- One of two side arms of a fork that holds a belt idler and pulls it tight.
- Datum: the idler's axis, at the arm's inner face.
- A fixed axle, 20 in diameter, butts against the inner face. Its end is tapped M10, 20 deep.
- The fork's back plate, 76 high, stands 90 behind the axis. The arm is welded to it.
- The idler's flange has a radius of 58 and turns 5 from the inner face. The middle of its bearing is 12 from that face.
- Load on each arm, from the axis away from the back plate: 3 kN from the belt's set tension, and 4.9 kN at the drive's peak, when up to 43% of its 4.4 kN adds to that tension.
- Indoor air with wood dust; no grease.
- Quantity: 24 a year.

This is a tension strap with a screw at one end and a weld at the other. A flat laser-cut plate does it: 10 mm S235, 60 high, with a round end of 30 radius about the axle.

The weakest section is at the 11 mm screw hole, where (60 - 11) x 10 = 490 mm² carry 4.9 kN at 10 MPa. The bearing pulls 12 + 5 = 17 from the middle of the arm's thickness, which also bends the arm: with 4900 x 17 = 83 N m at most, or 102 MPa on 49 x 10² / 6 = 817 mm³. Together that is 112 MPa, under half of the yield strength of 235. The size therefore comes from stiffness and clamping. The 60 mm height leaves 8 above and below on the back plate for the weld, and the 10 mm thickness keeps the face flat under the screw head.

The axle doesn't enter the arm, so the hole needs only clearance and no boring after the cut. The load then crosses by friction alone. An M10 screw of class 8.8 clamps with 27 kN and, at a friction of 0.15, holds 4.1 kN: enough at rest, but not at the peak. The screw must be class 10.9, tightened to 67 N m, with the arm and the axle's end clean and dry: its 40 kN hold 6 kN. The straight part is 90 long and leaves 32 between the idler's flange and the back plate.

The model, in FreeCAD:

```python
"""Fork cheek. The origin is on the idler's axis, in the middle of the arm's thickness, 5 from its inner face; the back plate lies toward +x."""

import FreeCAD as App
import Part
from FreeCAD import Vector

CLEAR = {3: 3.4, 5: 5.5, 6: 6.6, 8: 9, 10: 11, 12: 13.5, 16: 17.5, 20: 24}  # clearance holes
FORK_T = 10
FORK_H = 60
FORK_L = 90


def make_fork_cheek():
    r = FORK_H / 2
    y = -FORK_T / 2
    top = Vector(0, y, r)
    bottom = Vector(0, y, -r)
    bottom_end = Vector(FORK_L, y, -r)
    top_end = Vector(FORK_L, y, r)
    outline = Part.Wire([
        Part.Arc(top, Vector(-r, y, 0), bottom).toShape(),
        Part.LineSegment(bottom, bottom_end).toShape(),
        Part.LineSegment(bottom_end, top_end).toShape(),
        Part.LineSegment(top_end, top).toShape(),
    ])
    cheek = Part.Face(outline).extrude(Vector(0, FORK_T, 0))
    hole = Part.makeCylinder(CLEAR[10] / 2, FORK_T + 2, Vector(0, y - 1, 0), Vector(0, 1, 0))
    return cheek.cut(hole)


result = make_fork_cheek()
Part.show(result)
```
